An injection valve hangs behind a painted steel panel 2 mm thick, held by two M4 x 10 button-head screws from the front. Design the piece that goes under their heads and frames the opening.

From the valve's axis: the valve's boss is 28 mm in diameter and passes through a 30 mm hole in the panel. The screws are 22 mm above and below the axis, with heads 7.6 mm across. The valve's threads are 8 mm deep. The panel's lower bend begins 36 mm below the axis.

The valve weighs 0.8 kg, and its tubes are tightened with a spanner from the front. Solvent drips are wiped off with ethanol. One per module, 300 a year.

Two button heads turning on paint would chip it, and a spanner on the tube nuts works the valve against the panel. A flat ring under both heads spreads that load around the opening.

It is cut by laser from 2 mm 5052 sheet, with no bends, then tumbled and anodised to stand wiping.

The bore is 30 mm, the same as the panel's hole, so the boss keeps 1 mm all round. The outside is 54 mm: the heads reach 25.8 mm from the axis and the ring 27, so they sit wholly on it. It also stays 9 mm above the panel's bend and lies flat. Two 4.5 mm holes take the screws.

The thickness helps the screws too. Through the panel alone, an M4 x 10 would run 8 mm into an 8 mm thread and could bottom before it clamps. With the ring it goes in 6 mm.

The part in FreeCAD (millimetres):

```python
"""Valve ring."""

import FreeCAD as App
import Part
from FreeCAD import Vector

CLEAR = {4: 4.5}
SHEET = 2


def tube(outside, bore, z):
    base, height = Vector(0, 0, z[0]), z[1] - z[0]
    return Part.makeCylinder(outside / 2, height, base).cut(Part.makeCylinder(bore / 2, height, base))


part = tube(54, 30, (SHEET, 2 * SHEET))
holes = [Part.makeCylinder(CLEAR[4] / 2, 2 * SHEET, Vector(0, y, 0)) for y in (-44 / 2, 44 / 2)]

result = part.cut(holes)
Part.show(result)
```
